Please design the top of a steered wheel's fork. It links two legs to the steering stem and turns with them through ±90°.

Heights are above the floor, positions from the steering axis, x along the axle.
- Tyre: top at 125 mm, 35 mm wide.
- Stem: Ø40 end face at 137 mm, with a Ø15.94 spigot 2.5 mm long below it. Four M4 screws pass up through it on a 28 mm circle, the first at 22.5° from x.
- Legs: 8 mm thick, 50 mm wide, outer faces at x = ±36, top edges at 127 mm. Each has M3 threads in its top edge at y = 0 and ±16.
- Fixed parts above: a Ø58 lip down to 138.5 mm, and beyond it a deck at 140 mm.

The wheel carries 285 N and takes 228 N sideways at the floor. A motor lead beside a leg needs an anchor. Sixty a year, indoors.

There are 10 mm between legs and stem, and only 2 mm between the legs' tops and the tyre. That decides most of the shape: a flat 72 × 50 × 10 plate with nothing standing out on either side.

The stem's M4 heads are 4 mm high, so they sit in counterbores 4.2 deep, with 5.8 mm of metal above them. All eight places of the 28 mm circle are drilled, though four are used. A Ø16 bore takes the spigot and centres the fork.

Six countersunk M3 screws go down into the legs and lie flush, since fixed parts pass just above. The side push adds 228 × 127 / 64 = 452 N to half the wheel load. These 595 N, 12 mm outside the stem, bend the plate with only 9 MPa.

A 3.4 mm hole at x = 23.5, y = −21 takes the lead's tie. It lies outside both tyre and lip.

Aluminium plate is milled from its two faces.

The part in CadQuery (millimetres):

```python
"""Fork bridge. z = 0 is its underside, 127 mm above the floor."""

import cadquery as cq

CLEAR = {2: 2.2, 2.5: 2.9, 3: 3.4, 4: 4.5, 5: 5.5, 6: 6.6, 8: 9}
SUNK_HEAD = 2.24
OUTPUT_SCREWS = 8
OUT_PCD = 28
FORK_W = 72
FORK_L = 50
BRIDGE_T = 10
LEG_T = 8
LEG_SCREW = 16
BRIDGE_TIE = (23.5, -21)  # a hole for the cable tie of the motor lead, beside the tyre and outside the fixed lip above

bridge = (
    cq.Workplane("XY")
    .box(FORK_W, FORK_L, BRIDGE_T, centered=(True, True, False))
    .faces("<Z").workplane(origin=(0, 0, 0))
    .polarArray(OUT_PCD / 2, 180 / OUTPUT_SCREWS, 360, OUTPUT_SCREWS)
    .cboreHole(CLEAR[4], 7.6, 4.2)
    .faces(">Z").workplane(origin=(0, 0, BRIDGE_T))
    .hole(2 * 8)
    .faces(">Z").workplane(origin=(0, 0, BRIDGE_T))
    .rarray(FORK_W - LEG_T, LEG_SCREW, 2, 3)
    .cskHole(CLEAR[3], SUNK_HEAD * 3, 90)
    .faces(">Z").workplane(origin=(0, 0, BRIDGE_T))
    .pushPoints([BRIDGE_TIE])
    .hole(CLEAR[3])
)

result = bridge
```
